- Job: one half of a hard case that holds a soft suction chamber by its stem and backs its roof when pressed.
- Datum: the chamber's rim plane (z = 0) and stem axis; x points to the bracket screw.
- Roof: 18 mm across, a 10° cone rising inward from z 1.53 at its edge, and at 20° within 3.5 mm of the axis. It must be free to drop away.
- Rubber ring on the stem: 4.8 mm across, z 4.7 to 7.7, to be squeezed 0.2 mm on diameter. Its ribs are 5.2 mm across, 0.5 mm wide, at z 5.6 and 6.8.
- Stem's flare: 5.4 mm across, z 7.7 to 8.7, with a tube rising from it in a bead of adhesive, about 5 mm across and up to z 11.1.
- Other half, at y > 0: meets this one on the plane y = 0. Its M1.6 screws arrive at x ±5, z 7 and end 2.95 mm past that plane. Its sockets, 1.1 mm wide and 1.2 mm deep, are at x ±6.5, z 8.35. It is hollow within 1.8 mm of the bracket screw's axis, z 5.5 to 7.
- Bracket: flat at z 9.5, with a vertical M1.6 screw at x 8.6 projecting 5 mm. It straddles the case's flat sides, which keeps the case from turning on that screw.
- Room: 12.5 mm from the axis.
- Loads: 1 N up at the roof's edge, 3.6 N down on the stem.
- Indoors; 20 a year.

Twenty a year doesn't justify an injection mould, so this half is printed in translucent resin, screw holes and all.

A half disc of 20 mm covers the roof with 1 mm to spare and follows its cone 0.1 mm above it. A 6.3 mm neck joins it to the clamp block. With 1 N at the disc's edge the half neck sees about 2.7 MPa (8.3 N mm / 3.1 mm³).

The bore is 4.6 mm, which gives the squeeze. Its grooves, 5.3 by 0.7 mm, leave room for displaced rubber, and chamfers along the split keep the halves from nipping it.

Resin threads would strip, so each screw gets a 3 mm brass insert in a 3.1 mm seat. The slip fit leaves the brittle resin unstrained, and the screw pulls the insert onto the seat's floor. The bracket's screw gets a nut, glued into half of a six-sided nest under 2.5 mm of resin. The rest of the nut stands in the other half's hollow.

Two 0.9 mm pins, 1 mm long, locate the other half.

The model, in CadQuery:

```python
"""Case front."""

import math
import cadquery as cq

WALL = 0.6
ROOF_SLOPE, ROOF_H = 10, 1.1  # the roof's inside is so high over the lip's edge
LIP_D = 16
STEM_H = 7.7
RING_D, RING_L = 4.8, 3
RIB_D, RIB_W, RIB_PITCH = 5.2, 0.5, 1.2
RING_SQUEEZE = 0.2  # on diameter, when the case is shut
GROOVE_D, GROOVE_W = RIB_D + 0.1, RIB_W + 0.2  # room for the rubber that the squeeze displaces
RING_H = STEM_H - RING_L
RIB_HEIGHTS = [(RING_L + way * RIB_PITCH) / 2 for way in (-1, 1)]
DISC_D, DISC_T, DISC_EDGE_R = 20, 1.2, 0.25
DISC_GAP = 0.1  # over the chamber's roof, which is free to pull away
THROAT_R = 1.6  # where the disc runs into the bore
NECK_D, NECK_R = 6.3, 0.4  # it bears 8 N at the disc's edge against a preload of 1 N, and is no handle
BLOCK_W, BLOCK_H, BLOCK_TOP, BLOCK_CHAMFER = 6.5, 4.7, 9.5, 0.25  # width, underside, top
LUG_X, LUG_HOLE_X = 8.1, 8.6  # the centre of the lug's round end, and its upright hole
POCKET_D, POCKET_MOUTH = 6.4, 4  # it clears the flare and the bead, and opens through both faces
POCKET_H = STEM_H - 0.1  # its floor passes under the flare
SCREW_X, SCREW_H = 5, 7
LEAD_IN, SEAT_LEAD_IN = 0.15, 0.2
RELIEF = 0.3  # of the bore along the split, so that the halves nip no rubber
PIN_X, PIN_H, PIN_D, PIN_L, PIN_TIP = 6.5, 8.35, 0.9, 1, 0.3  # two pins on the front half locate the back half
CLEAR_D, CLEAR_CHAMFER, LUG_HOLE_D = 1.8, 0.1, 2
INSERT_D, INSERT_SUNK = 3, 0.3
INSERT_L = 1.8
INSERT_BORE_D, INSERT_BORE_DEPTH = INSERT_D + 0.1, INSERT_SUNK + INSERT_L  # a slip fit, which leaves the brittle resin unstrained
NUT_AF, NUT_T, NUT_H = 3.2, 1.3, 5.7  # the lug's nut to ISO 4032, and the height of its underside
NEST_AF, NEST_T = NUT_AF + 0.1, NUT_T + 0.2  # the smallest such nut is 3.41 across its corners
NEST_BACK_AF = NUT_AF + 0.4  # the front half holds the nut, and the back half shuts clear of it
FRONT = -1


def tan(degrees):
    return math.tan(math.radians(degrees))


def roof_inside(r):
    return ROOF_H + (LIP_D / 2 - r) * tan(ROOF_SLOPE)


def roof_outside(r):
    return roof_inside(r) + WALL * math.hypot(1, tan(ROOF_SLOPE))


def disc_underside(r):
    return roof_outside(r) + DISC_GAP


def revolved(*corners):
    """A half section revolved about Z. A corner is (radius, height), with a third number where it is rounded."""
    points = [corner[:2] for corner in corners]
    sketch = cq.Sketch().polygon(points + points[:1])
    for r, z, radius in (corner for corner in corners if len(corner) == 3):
        sketch = sketch.vertices(cq.selectors.NearestToPointSelector((r, z, 0))).fillet(radius).reset()
    return cq.Workplane("XZ").placeSketch(sketch).revolve(360, (0, 0, 0), (0, 1, 0))


def case_half(side):
    """What the front and the back of the case share. They meet face to face."""
    edge, neck, bore = DISC_D / 2, NECK_D / 2, (RING_D - RING_SQUEEZE) / 2
    grooves = [RING_H + h for h in RIB_HEIGHTS]
    # Clamp block, round at both ends, with the pocket for the flare
    half = (
        cq.Workplane("XY", origin=((LUG_X - SCREW_X) / 2, 0, BLOCK_H))
        .slot2D(LUG_X + SCREW_X + BLOCK_W, BLOCK_W)
        .extrude(BLOCK_TOP - BLOCK_H)
        .faces("|Z").edges().chamfer(BLOCK_CHAMFER)
    )
    half = half.cut(revolved(
        (0, POCKET_H), (POCKET_D / 2, POCKET_H), (POCKET_D / 2, BLOCK_TOP - BLOCK_CHAMFER),
        (POCKET_D / 2 + BLOCK_CHAMFER, BLOCK_TOP), (0, BLOCK_TOP)))
    half = half.cut(
        cq.Workplane("XY", origin=(0, 0, POCKET_H))
        .box(POCKET_MOUTH, DISC_D, BLOCK_TOP, centered=(True, True, False)))
    # Lug: the way for a carrier's screw, and the nest of its nut, which bears on the nest's roof.
    # The carrier's bracket straddles the block's flat sides, and so keeps the head from swivelling
    half = half.cut(cq.Workplane("XY", origin=(LUG_HOLE_X, 0, 0)).circle(LUG_HOLE_D / 2).extrude(BLOCK_TOP))
    half = half.edges("%CIRCLE").edges(cq.selectors.RadiusNthSelector(0)).chamfer(LEAD_IN)
    nest_af = NEST_AF if side == FRONT else NEST_BACK_AF
    half = half.cut(
        cq.Workplane("XY", origin=(LUG_HOLE_X, 0, NUT_H + NUT_T))
        .polygon(6, nest_af / math.cos(math.radians(30)))
        .extrude(-NEST_T))
    # Bore, neck and backing disc
    half = half.cut(cq.Workplane("XY").circle(bore).extrude(BLOCK_TOP))
    half = half.union(revolved(
        (bore, disc_underside(bore), THROAT_R), (edge, disc_underside(edge), DISC_EDGE_R),
        (edge, disc_underside(edge) + DISC_T, DISC_EDGE_R), (neck, disc_underside(neck) + DISC_T, NECK_R),
        (neck, SCREW_H), (bore, SCREW_H)))
    # Grooves for the ring's ribs
    for h in grooves:
        half = half.cut(cq.Workplane("XY", origin=(0, 0, h)).cylinder(GROOVE_W, GROOVE_D / 2))
    # Along the split, chamfers lead the ring into the bore, its ribs into the grooves and the flare over the pocket's floor.
    half = half.cut(
        cq.Workplane("XY", origin=(0, 0, RING_H))
        .pushPoints([(-bore, 0), (bore, 0)])
        .polygon(4, 2 * RELIEF)
        .extrude(RING_L))
    half = half.cut(
        cq.Workplane("YZ")
        .pushPoints([(0, h + way * GROOVE_W / 2) for h in grooves for way in (-1, 1)] + [(0, POCKET_H)])
        .polygon(4, 2 * LEAD_IN)
        .extrude(GROOVE_D / 2 + LEAD_IN, both=True))
    return half.intersect(
        cq.Workplane("XY", origin=(0, side * DISC_D / 2, 0)).box(2 * DISC_D, DISC_D, 2 * DISC_D))


def screw_places(side):
    """On the block's front or back, with z pointing out of it."""
    return [cq.Location((x, side * BLOCK_W / 2, SCREW_H), (-side * 90, 0, 0)) for x in (-SCREW_X, SCREW_X)]


def seated_half(side, seat_d, depth):
    """A half with its two counterbored screw holes. The lead-in follows each seat's mouth round the block's end."""
    seat, clear = seat_d / 2, CLEAR_D / 2
    bore = revolved(
        (0, 0), (seat, 0), (seat, -depth), (clear + CLEAR_CHAMFER, -depth), (clear, -depth - CLEAR_CHAMFER),
        (clear, -BLOCK_W), (0, -BLOCK_W))
    half = case_half(side)
    for place in screw_places(side):
        half = half.cut(cq.Workplane(obj=bore.val().moved(place)))

    def is_mouth(edge):
        return all(
            side * p.y > BLOCK_W / 2 - depth / 2
            and math.isclose(math.hypot(abs(p.x) - SCREW_X, p.z - SCREW_H), seat, abs_tol=0.01)
            for p in edge.positions([0, 0.5, 1]))

    return half.edges().filter(is_mouth).chamfer(SEAT_LEAD_IN)


# The screws draw the inserts onto the floors of their seats; the epoxy only keeps them from turning.
case = seated_half(FRONT, INSERT_BORE_D, INSERT_BORE_DEPTH)
# Pins, which enter the back half before it touches the ring
pin = (
    cq.Workplane("XY")
    .polyline([(0, 0), (PIN_D / 2, 0), (PIN_D / 2, PIN_L - PIN_TIP), (PIN_D / 2 - LEAD_IN, PIN_L), (0, PIN_L)])
    .close()
    .revolve(360, (0, 0, 0), (0, 1, 0))
)
for x in (-PIN_X, PIN_X):
    case = case.union(pin.translate((x, 0, PIN_H)))

result = case
```
